The outer arm of a wall lamp joins the elbow to the shade's swivel and hides the wiring. From the elbow's pivot, the elbow's neck starts at 36 mm: a plain 10.1 mm mouth down to 30 mm, then an M10x1 thread to 22.5 mm. A set screw with a 2.5 mm dog point enters from the side at 32 mm and must stop the arm from turning. At the other end, a swivel spindle has its shoulder at 214 mm and a spigot 6.9 mm across that reaches back 7 mm; it will be brazed in. A swivel plug with a 10.2 mm bore has to slide on from the elbow end and turn on the arm near the spindle. Three 1.7 mm cores run through. A 20 N sideways push on the shade acts up to 490 mm from the pivot. Dry room, in view; 4,000 a year.

The sliding plug asks for one plain diameter from end to end, so the arm is a 10 mm tube with nothing standing out. It is 190 mm long, from 12 mm inside the neck to the spindle's shoulder.

S355 steel tube with a 2 mm wall has a section modulus of 85 mm³. At the neck's mouth the push gives 20 x 454 / 85 = 107 MPa. The wall also leaves metal under the thread and under a 1.1 mm deep keyway, and the 6 mm bore passes the cores' 3.7 mm bundle. At the elbow, where the mains cores come out, a square edge on the bore could chafe them through to the metal. That edge therefore has a 0.5 mm chamfer, and is cleared of burrs before the arm is chromed.

Only the first 7 mm are threaded, so the plain tube takes the bending in the neck's mouth. The keyway is 4 mm long, which lets the set screw find it when the thread stops half a turn early or late.

The far end is drilled 7 mm across and 7.5 mm deep, leaving a 0.05 mm braze gap all round. Arm and spindle are chromed together after brazing.

The part in CadQuery (millimetres):

```python
"""Forearm. z = 0 is its elbow end, 24 mm from the elbow's pivot; z runs toward the spindle."""

from math import radians, tan
import cadquery as cq

FOREARM = 250
TUBE_D = 10
TUBE_WALL = 2
ENGAGED = 12
KEYWAY_W, KEYWAY_L, KEYWAY_DEEP = 2.5, 4, 1.1  # for a set screw's dog point; the thread may stop half a turn either way
CHAMFER = 0.65
BORE_CHAMFER = 0.5  # at the elbow, where the mains cores come out; free of burrs before chroming
NECK_L = 36
COLLAR_AT = 32
SPINDLE_SOCKET = 7
SPINDLE_DRILL = 7.5
KEY_TO = 36
TUBE_FROM, TUBE_BORE = NECK_L - ENGAGED, TUBE_D - 2 * TUBE_WALL
KEYWAY_AT, KEYWAY_FLOOR = COLLAR_AT - TUBE_FROM, TUBE_D / 2 - KEYWAY_DEEP
FOREARM_L = FOREARM - TUBE_FROM - KEY_TO


def drilled_hole(d, depth):
    """A hole from z = 0 down, with the drill's point."""
    return (
        cq.Workplane("XZ")
        .polyline([(0, 0), (d / 2, 0), (d / 2, -depth), (0, -depth - d / 2 / tan(radians(59)))])
        .close()
        .revolve(360, (0, 0, 0), (0, 1, 0))
    )


def keyway(z):
    """The seat of a set screw, on the +x side of a tube's end."""
    return (
        cq.Workplane("YZ", origin=(KEYWAY_FLOOR, 0, z))
        .slot2D(KEYWAY_L, KEYWAY_W, 90)
        .extrude(KEYWAY_DEEP + 1)
    )


def tube(length):
    return (
        cq.Workplane("XY")
        .circle(TUBE_D / 2)
        .extrude(length)
        .edges("%CIRCLE")
        .chamfer(CHAMFER)
        .faces("<Z")
        .workplane()
        .cskHole(TUBE_BORE, TUBE_BORE + 2 * BORE_CHAMFER, 90)
    )


forearm = (
    tube(FOREARM_L)
    .cut(keyway(KEYWAY_AT))
    .cut(drilled_hole(SPINDLE_SOCKET, SPINDLE_DRILL).translate((0, 0, FOREARM_L)))
)

result = forearm
```
